The open side of a robot's last pillar needs a hatch that carries a circuit board and lets the supply cable plug in from outside. Heights count inward from the outer face; the origin is on the hip axis.

- Pillar: a 2 mm deep seat, four countersunk M2 screws 73 × 48.6 mm apart.
- Servo: back at height 12, x −35.25 to 11.25, y ±18, as warm as 72 °C; the hatch steadies it.
- Racks run past on both sides from |y| 20.3, and wires must stay off them.
- Board: 1.6 mm thick, back at y −11.6, M2 screws at x 16.4 and 36.4, height 30. A tongue, at heights 2 to 11.4, runs behind the servo to x −8.1.
- Plug: 11.8 × 6.4 mm, centred at x 0, y −6.4, with an 8 mm wide lock and latch reaching 5.2 mm from its centre toward +Y. Its socket's pins stand 5.4 mm out of the outer face.
- Ten a year.

The hatch touches a servo at up to 72 °C and has tall walls and posts on a thin floor. I sinter it in PA12, which takes the heat and needs no mould or supports.

It is a tray with four 2 mm ears that sit flush in the pillar's seat. The floor between them is 1 mm. Walls 16 mm high close round the servo's two ends, and side walls of 19.5 mm keep wires away from the racks.

Two posts hold the board by threaded inserts at height 30. The board's tongue has to pass the wall at the servo's nose, so that wall is notched, with room to hold the board 1 mm off its posts while it goes in.

The plug's opening follows its outline, latch included, with 0.3 mm all round, so it limits the plug's sway. The socket's pins guide the plug: they stand 5.4 mm out of the hatch, and enter the plug before it reaches the opening. A 1.2 mm collar stiffens the thin floor round it.

CAD program (FreeCAD, mm):

```python
"""Tether plate. The hatch in the last pillar: it carries the bus board, and lets in the tether's plug from outside. Its outer face is at Z = -26, so a height in the brief is Z + 26."""

import FreeCAD as App
import Part
from FreeCAD import Vector

CLEAR = 2.4  # M2, ISO 273, medium
SUNK_HEAD = (4.5, 1.24, 1.3)
INSERT_D, INSERT_L, INSERT_RELIEF = 3, 3, 1.5  # holes for brass heat-set inserts, M2
LEAD_IN, PLAY, RUNNING = 0.4, 0.2, 0.3  # entry chamfers; between pieces that locate each other; between pieces that pass each other
SLEEVE_W = 52
SERVO_L = 46.5
SERVO_W = 36
SERVO_NOSE = 11.25
HORN_PROUD = 2
SERVO_TAIL = SERVO_NOSE - SERVO_L
RACK_Y = SERVO_W / 2 + HORN_PROUD + RUNNING
RIB, PLATE_T, PLATE_NOSE = 1.2, 1, 41
GUARD_H, LIP_H, END_H = 19.5, 16, 10  # side walls; the walls at the servo's two ends; the wall that ends the tray
PLATE_SCREWS, EAR_W, EAR_T = (73, 48.6), 7, 2
PLATE_TAIL = SERVO_TAIL - PLAY - RIB
BOARD_T = 1.6
BOARD_SCREWS = 20
BOARD_POST = 6
BOARD_X, BOARD_Y, BOARD_Z, BOARD_LIFT = 26.4, -11.6, 4, 1  # the middle between the screws, on the board's back; how far it is held off its posts as it goes in
BUS_FOOT = -28
TETHER_SPOT = (BOARD_X, -22)
VH_PLUG = (11.8, 6.4, 13.3)
VH_LOCK = (8, 1, 5)
VH_LATCH = (4, 2, 4.5)
VH_AXIS = 3.6
SIDES = (1, -1)
EAR_HOLES = [(x * PLATE_SCREWS[0] / 2, y * PLATE_SCREWS[1] / 2) for x in SIDES for y in SIDES]
BOARD_HOLES = [BOARD_X - s * BOARD_SCREWS / 2 for s in SIDES]
FAR_Z = -SLEEVE_W / 2  # the plate's outer face


def plate_outline():
    """The flat of the plate with its four ears."""
    ear_x, ear_y, r = PLATE_SCREWS[0] / 2, PLATE_SCREWS[1] / 2, EAR_W / 2
    side = RACK_Y - PLAY
    inner, outer = ear_x - r, ear_x + r

    def lines(*points):
        return Part.makePolygon([Vector(x, y, FAR_Z) for x, y in points]).Edges

    def ear_end(x, y, start, end):
        tip = y + r if y > 0 else y - r
        return [Part.Arc(Vector(start, y, FAR_Z), Vector(x, tip, FAR_Z), Vector(end, y, FAR_Z)).toShape()]

    edges = lines((outer, -ear_y), (outer, -side), (PLATE_NOSE, -side), (PLATE_NOSE, side), (outer, side), (outer, ear_y))
    edges += ear_end(ear_x, ear_y, outer, inner)
    edges += lines((inner, ear_y), (inner, side), (-inner, side), (-inner, ear_y))
    edges += ear_end(-ear_x, ear_y, -inner, -outer)
    edges += lines((-outer, ear_y), (-outer, -ear_y))
    edges += ear_end(-ear_x, -ear_y, -outer, -inner)
    edges += lines((-inner, -ear_y), (-inner, -side), (inner, -side), (inner, -ear_y))
    edges += ear_end(ear_x, -ear_y, inner, outer)
    return Part.Face(Part.Wire(edges))


def rectangle(x0, x1, half_y, z):
    return Part.makePolygon([
        Vector(x0, -half_y, z),
        Vector(x1, -half_y, z),
        Vector(x1, half_y, z),
        Vector(x0, half_y, z),
        Vector(x0, -half_y, z),
    ])


def plate_blank():
    """A tray on four ears, with walls round the servo's back and along the racks, and two posts for a board."""
    inside, tail, nose, post_y = SERVO_W / 2 + PLAY, SERVO_TAIL - PLAY, SERVO_NOSE + PLAY, BOARD_Y - INSERT_L - INSERT_RELIEF
    top = BOARD_Z + BOARD_POST / 2 + SLEEVE_W / 2

    blank = plate_outline().extrude(Vector(0, 0, EAR_T))
    blank = blank.makeChamfer(RUNNING, [e for e in blank.Edges if e.CenterOfMass.z < FAR_Z + 0.01])
    blank = blank.cut(Part.makeBox(PLATE_NOSE - RIB - tail, 2 * inside, EAR_T, Vector(tail, -inside, FAR_Z + PLATE_T)))

    walls = []
    for y in (inside, -inside - RIB):
        walls.append(Part.makeBox(PLATE_NOSE - PLATE_TAIL, RIB, GUARD_H, Vector(PLATE_TAIL, y, FAR_Z)))
    for x, high in ((tail - RIB, LIP_H), (nose, LIP_H), (PLATE_NOSE - RIB, END_H)):
        walls.append(Part.makeBox(RIB, 2 * inside, high, Vector(x, -inside, FAR_Z)))
    blank = blank.fuse(walls).removeSplitter()

    # lead-in for the servo
    lead_in = Part.makeLoft([
        rectangle(tail, nose, inside - LEAD_IN, FAR_Z + LIP_H - LEAD_IN),
        rectangle(tail - LEAD_IN, nose + LEAD_IN, inside, FAR_Z + LIP_H),
    ], True, True)
    blank = blank.cut(lead_in).removeSplitter()
    guard_edges = [
        e for e in blank.Edges
        if abs(e.CenterOfMass.z - (FAR_Z + GUARD_H)) < 0.01 and e.BoundBox.XLength > 2 * RIB
    ]
    blank = blank.makeChamfer(LEAD_IN, guard_edges)

    posts = []
    for x in BOARD_HOLES:
        posts.append(Part.makeBox(RIB, BOARD_Y + inside + RIB, top, Vector(x - RIB / 2, -inside - RIB, FAR_Z)))
        posts.append(Part.makeBox(BOARD_POST, RIB, top, Vector(x - BOARD_POST / 2, -inside - RIB, FAR_Z)))
        posts.append(Part.makeBox(BOARD_POST, BOARD_Y - post_y, BOARD_POST,
                                  Vector(x - BOARD_POST / 2, post_y, BOARD_Z - BOARD_POST / 2)))
    blank = blank.fuse(posts).removeSplitter()

    holes = []
    for x in BOARD_HOLES:
        holes.append(Part.makeCylinder(INSERT_D / 2, BOARD_Y - post_y, Vector(x, BOARD_Y, BOARD_Z), Vector(0, -1, 0)))
    for x, y in EAR_HOLES:
        spot = Vector(x, y, FAR_Z)
        holes.append(Part.makeCylinder(CLEAR / 2, EAR_T, spot))
        holes.append(Part.makeCone(SUNK_HEAD[0] / 2, CLEAR / 2, (SUNK_HEAD[0] - CLEAR) / 2, spot))
    return blank.cut(holes)


width, thick, _ = VH_PLUG
plug_x = BOARD_X - TETHER_SPOT[0]
plug_y = BOARD_Y + BOARD_T + VH_AXIS


def plug_shape(margin, high):
    """The plug's outline with its latch, grown by margin, as two overlapping boxes."""
    lock = VH_LOCK[0] + 2 * margin
    return [
        Part.makeBox(width + 2 * margin, thick + 2 * margin, high,
                     Vector(plug_x - width / 2 - margin, plug_y - thick / 2 - margin, FAR_Z)),
        Part.makeBox(lock, thick / 2 + VH_LATCH[1] + margin, high, Vector(plug_x - lock / 2, plug_y, FAR_Z)),
    ]


plate = plate_blank()
# the board's tongue passes the wall at the servo's nose
plate = plate.cut(Part.makeBox(BOARD_POST / 2, BOARD_T + BOARD_LIFT + 2 * RUNNING, LIP_H,
                               Vector(SERVO_NOSE - BOARD_POST / 4, BOARD_Y - RUNNING, BOARD_Z + BUS_FOOT - PLAY)))
# collar and opening
plate = plate.fuse(plug_shape(RUNNING + RIB, EAR_T - PLAY)).removeSplitter()
plate = plate.cut(plug_shape(RUNNING, EAR_T)).removeSplitter()

result = plate
Part.show(result)
```
